- Links a sliding carriage to the toothed belt that pulls it, and carries two position switches.
- Datum: x from the carriage's middle, y rearward from the carriage plate's rear face, z from the floor.
- Carriage plate: countersunk M5 holes at x = 3, z = 196, 220 and 244.
- Belt clamp: starts at y = 81.5, its top face at z = 211, with M5 threads at x = 3, y = 93.5 and 107.5. The belt runs at y = 101.5 and pulls up to 250 N along x.
- Switches: housings 30 wide and 60 high, their backs on the plane x = 8, centred on y = 34.5 and 65.5, standing from z = 190. Their M4 screws are 10 to each side of centre at z = 228.
- A beam passes below, up to z = 177.5. A fixed tray stands at y = 119.5.
- 150 a year, for a dusty site.

The belt pulls sideways on a long lever: 250 N x 101.5 mm = 25 N m at the carriage plate. A flat plate on edge does it without a weld. In 10 mm aluminium, 70 high, the root sees 22 MPa, and the end moves about 0.2 mm.

Behind y = 80.5 the plate steps up to pass over the clamp, leaving a tail 14 high. There the lever is only 21 mm, and the stress is again about 22 MPa. Two M5 screws go down through the tail into the clamp, so the clamp can be freed from above.

Ten millimetres also gives room for three M5 threads in the front edge. They resist the 25 N m on a lever of 5 mm, about 1.7 kN each. The switches screw straight onto the plate's face by M4 threads. The lower edge at z = 185 clears the beam by 7.5. Laser cutting gives the outline, and a jig places the holes. The front edge is cut 0.5 mm long and then milled square: a laser's cut that leans 0.1 mm across the 10 mm would swing the clamp 1 mm out of place and skew it on the belt.

The model, in CadQuery:

```python
"""Bridge. x and z are the brief's; y = 0 lies 45.5 behind the carriage plate's rear face, so the brief's y is 45.5 more."""

import cadquery as cq

GUIDE_H = 24
RAIL_CUT, BLOCK_CUT = 1, 0.5  # depths of the milled seats under the guides' rails and blocks
CHANNEL_Y = (8, 70)
FRONT_SEAT = CHANNEL_Y[0] + RAIL_CUT
ANGLE_T = 8
WEB_Y = FRONT_SEAT - GUIDE_H + BLOCK_CUT - ANGLE_T
WEB_SEAT = WEB_Y + RAIL_CUT
CAM_YS = (-11, 20)
BELT_BACK = 1
TOOTH_H = 1.2
IDLER_D = 30
END_IDLER = (358, 186)
PLATE_T = 10
BACK_REAR = WEB_SEAT - GUIDE_H
BRIDGE_X, BRIDGE_Z, BRIDGE_TAIL = 8, (185, 255), 14
CLAMP_Y = (36, 69)
CLAMP_CAP_T = 8
BELT_SQUEEZE = 0.2
CLAMP_Z = END_IDLER[1] + IDLER_D / 2 + TOOTH_H
CLAMP_CAP_Z = CLAMP_Z + BELT_BACK - BELT_SQUEEZE
SWITCH_L = 60
SWITCH_HOLE_AT = 22
SWITCH_Z = 190
THREAD_PITCH = {3: 0.5, 4: 0.7, 5: 0.8, 6: 1, 8: 1.25, 10: 1.5}
CLEARANCE = {3: 3.4, 4: 4.5, 5: 5.5, 6: 6.6, 8: 9}


def row_of(count, pitch, middle=0):
    return [middle + (k - (count - 1) / 2) * pitch for k in range(count)]


def blind(point, size, depth):
    """A blind tapped hole from its mouth along +y."""
    r, pitch = size / 2, THREAD_PITCH[size]
    core, floor = r - pitch / 2, depth + 3 * pitch
    wall = [(0, 0), (r, 0), (r, depth), (core, depth), (core, floor), (0, floor + 0.6 * core)]
    return cq.Workplane("XY", origin=point).polyline(wall).close().revolve(360, (0, 0, 0), (0, 1, 0))


BRIDGE_MID = BRIDGE_X - PLATE_T / 2
BRIDGE_TAIL_Z = CLAMP_CAP_Z + CLAMP_CAP_T
SWITCH_HOLES = [(x, SWITCH_L - SWITCH_HOLE_AT) for x in (-10, 10)]

step, tail_top = CLAMP_Y[0] - 1, BRIDGE_TAIL_Z + BRIDGE_TAIL
corners = [
    (BACK_REAR, BRIDGE_Z[0]),
    (step, BRIDGE_Z[0]),
    (step, BRIDGE_TAIL_Z),
    (CLAMP_Y[1], BRIDGE_TAIL_Z),
    (CLAMP_Y[1], tail_top),
    (step, tail_top),
    (step, BRIDGE_Z[1]),
    (BACK_REAR, BRIDGE_Z[1]),
]
rounds = [
    (step, BRIDGE_Z[0], 3),
    (CLAMP_Y[1], tail_top, 2),
    (step, tail_top, 3),
    (step, BRIDGE_Z[1], 5),
]

part = cq.Workplane("YZ", origin=(BRIDGE_X - PLATE_T, 0, 0)).polyline(corners).close().extrude(PLATE_T)
for y, z, radius in rounds:
    part = part.edges("|X").edges(cq.selectors.NearestToPointSelector((BRIDGE_MID, y, z))).fillet(radius)

tail_holes = (
    cq.Workplane("XY", origin=(0, 0, BRIDGE_TAIL_Z))
    .pushPoints([(BRIDGE_MID, y) for y in (48, 62)])
    .circle(CLEARANCE[5] / 2)
    .extrude(BRIDGE_TAIL)
)
switch_holes = (
    cq.Workplane("YZ", origin=(BRIDGE_X - PLATE_T, 0, 0))
    .pushPoints([(y + u, SWITCH_Z + v) for y in CAM_YS for u, v in SWITCH_HOLES])
    .circle(4 / 2)
    .extrude(PLATE_T)
)
part = part.cut(tail_holes).cut(switch_holes)
for z in row_of(3, 24, sum(BRIDGE_Z) / 2):
    part = part.cut(blind((BRIDGE_MID, BACK_REAR, z), 5, 12))

result = part
```
